Please draw the deck that caps the rear of a toy's disc launcher. It goes on a flat ABS housing top, with no screws in sight, and should overhang it as a visible eave. Datum: axis of the launcher's drum, on that flat top; y runs forward.

The flat's corners lie at (±42, -23), (±37.8, -38.2) and (0, -46.6). The drum rises through it, 62.5 mm across. Two 7.4 mm push buttons come up at (±27, -31.4). A slider post, 10.4 mm wide, travels between y = -44.5 and y = -27, and its knob passes 3.3 mm above the flat. The housing stops the slider, so the deck must not.

A child may press 70 N on the edge with a thumb. The deck is seen from above at all times. Yearly need: 200,000.

The slider's knob fixes the thickness: at 3 mm the plate leaves 0.3 mm under it, of which the weld's film takes about 0.1 mm. That is also enough for a thumb on the corner, where the eave stands out about 5.6 mm: 70 × 5.6 over a 10 mm width gives 392 / 15 = 26 MPa.

It is a plain ABS moulding, solid and, but for two ridges, flat underneath so that it can be welded. Two flat faces alone would melt unevenly in an ultrasonic weld, so a ridge 0.5 mm high with a 90 degree point runs round each half of the underside, 2 mm inside the edges of the housing's flat and as far from the slot and the drum. Its section of 0.27 mm² melts to a film about 0.1 mm thick and 2.7 mm wide, which reaches neither the slider nor the eave. The outline runs through (±48, -20.3), (±42, -41.2) and (0, -50.5), with a 1.2 mm chamfer on the upper edge.

A 62.9 mm circle clears the drum by about 0.2 mm. The slider's slot, about 11 mm wide, opens into that circle and ends at y = -45.0, 0.5 mm behind the post's last position. The plate can sit 0.2 mm too far forward against the drum when it is welded: with only 0.2 mm behind the post it would then stop the slider in place of the housing, but with 0.5 mm it still leaves 0.3 mm. About 5.4 mm of plate remains behind the slot on the middle line and 4.3 mm at its corners, which joins the two sides. The button holes are 7.8 mm.

The model, in build123d:

```python
"""Deck plate. Z = 0 lies 14 mm below the housing's flat top; the plate stands on that top, at DECK_Z."""

from math import atan2, cos, degrees, dist, radians, tan
from build123d import *

ADD, CUT = Mode.ADD, Mode.SUBTRACT
DRAFT = 1.0  # degrees on skins
RIB_DRAFT = 0.6
DRUM_R = 31.5
DRUM_H = 20.0
DECK = [(48, -20.3, 2), (-48, -20.3, 2), (-42, -41.2, 2), (0, -50.5, 4), (42, -41.2, 2)]
DECK_Z = 14.0
DECK_T = 3.0
BUTTONS = [(27, -31.4), (-27, -31.4)]
BUTTON_D = 7.4
SLIDER_REAR = -44.5
SLIDER_POST = 3.5
SLIDER_TRAVEL = 14.0
SLIDER_HALF = 5.2
WELD_H = 0.5
WELD_LINE = [(7.6, -33.2), (15.8, -30), (22.8, -25), (39.3, -25), (36.2, -36.5), (7.6, -42.8)]  # point of the right half's ridge


def rim(corners, inset=0.0, z=0.0):
    """The edges round corners (x, y) or (x, y, radius), set in all round. A single corner is a circle."""
    if len(corners) == 1:
        x, y, radius = corners[0]
        return [Edge.make_circle(radius - inset, Plane((x, y, z)))]
    if sum(a[0] * b[1] - b[0] * a[1] for a, b in zip(corners, corners[1:] + corners[:1])) < 0:
        corners = corners[::-1]
    points, ends = [Vector(c[0], c[1], z) for c in corners], []
    for k, corner in enumerate(corners):
        come, go = (points[k] - points[k - 1]).normalized(), (points[(k + 1) % len(points)] - points[k]).normalized()
        turn = atan2(come.cross(go).Z, come.dot(go))
        inward = (Vector(-come.Y, come.X) + Vector(-go.Y, go.X)).normalized()
        tip, hand = points[k] + inward * (inset / cos(turn / 2)), 1 if turn > 0 else -1
        if len(corner) > 2:
            radius = max(corner[2] - hand * inset, 0.3)
            run = radius * tan(abs(turn) / 2)
            ends.append((tip - come * run, tip + inward * (hand * radius * (1 / cos(turn / 2) - 1)), tip + go * run))
        else:
            ends.append((tip,))
    edges = []
    for here, there in zip(ends, ends[1:] + ends[:1]):
        edges += [Edge.make_three_point_arc(*here)] if len(here) > 1 else []
        edges.append(Edge.make_line(here[-1], there[0]))
    return edges


def box(x0, x1, y0, y1, radius=None):
    return [(x, y, radius) if radius else (x, y) for x, y in ((x0, y0), (x1, y0), (x1, y1), (x0, y1))]


def lean(height, draft=DRAFT):
    return abs(height) * tan(radians(draft))


def flank(low, high):
    """The face between two edges of a loft: a true plane or cone where it is one."""
    a, b, c, d = low @ 0, low @ 1, high @ 1, high @ 0
    if low.geom_type == GeomType.LINE and abs((b - a).cross(d - a).normalized().dot(c - a)) < 1e-8:
        return Face(Wire.make_polygon([a, b, c, d]))
    if low.geom_type == GeomType.CIRCLE and dist(tuple(low.arc_center)[:2], tuple(high.arc_center)[:2]) + (low % 0 - high % 0).length < 1e-7:
        return Face.revolve(Edge.make_line(a, d), degrees(low.length / low.radius), Axis(low.arc_center, (a - low.arc_center).cross(low % 0)))
    return Face.make_surface_from_curves(low, high)


def lofted(corners, levels):
    """A solid through levels (z, inset) of an outline; a level may name other corners as its third entry."""
    rims = [rim(other[0] if other else corners, inset, z) for z, inset, *other in levels]
    flanks = [flank(*pair) for low, high in zip(rims, rims[1:]) for pair in zip(low, high)]
    return Solid(Shell([Face(Wire(rims[0])), *flanks, Face(Wire(rims[-1]))]))


def tapered(corners, start, end, draft=RIB_DRAFT, inset=0.0):
    """An outline drawn from start to end, narrowing by its draft."""
    return lofted(corners, [(start, inset), (end, inset + lean(end - start, draft))])


def pad(corners, start, end, mode=ADD, draft=RIB_DRAFT, inset=0.0):
    add(tapered(corners, start, end, draft, inset), mode=mode)


def posts(spots, d, start, end, mode=ADD, draft=RIB_DRAFT):
    """Round posts or holes, d across at start; they narrow toward end, or widen if the draft is negative."""
    far = d - 2 * lean(end - start, draft)
    low, high = (d, far) if end > start else (far, d)
    with Locations(*[(x, y, (start + end) / 2) for x, y in spots]):
        if draft:
            Cone(low / 2, high / 2, abs(end - start), mode=mode)
        else:
            Cylinder(d / 2, abs(end - start), mode=mode)


def walls(height, edge=1.5, start=0.0):
    """Levels of a drafted wall that ends in a chamfer."""
    return [(start, 0), (height - edge, lean(height - edge - start)), (height, lean(height - edge - start) + edge)]


# its rear end stays behind the housing's, which stops the slider, even if the plate is welded 0.2 mm too far forward
SLIDER_SLOT = box(-SLIDER_HALF - 0.15, SLIDER_HALF + 0.15, SLIDER_REAR - 0.35, SLIDER_REAR + SLIDER_POST + SLIDER_TRAVEL + 0.05)

with BuildPart() as deck:
    add(lofted(DECK, walls(DECK_Z + DECK_T, 1.2, DECK_Z)))
    posts([(0, 0)], 2 * DRUM_R - 0.1, DECK_Z - 1, DRUM_H, CUT, 0)
    pad(SLIDER_SLOT, DECK_Z - 1, DRUM_H, CUT, -RIB_DRAFT, -0.15)
    posts(BUTTONS, BUTTON_D + 0.4, DECK_Z - 1, DRUM_H, CUT, 0)
    for side in (1, -1):  # energy directors, drawn as moulded; they melt in the weld
        line = [(side * x, y) for x, y in WELD_LINE]
        add(lofted(line, [(DECK_Z + 0.2, -WELD_H - 0.22), (DECK_Z - WELD_H, -0.02)]) - lofted(line, [(DECK_Z + 0.3, WELD_H + 0.32), (DECK_Z - WELD_H - 0.1, -0.08)]))

result = deck.part
```
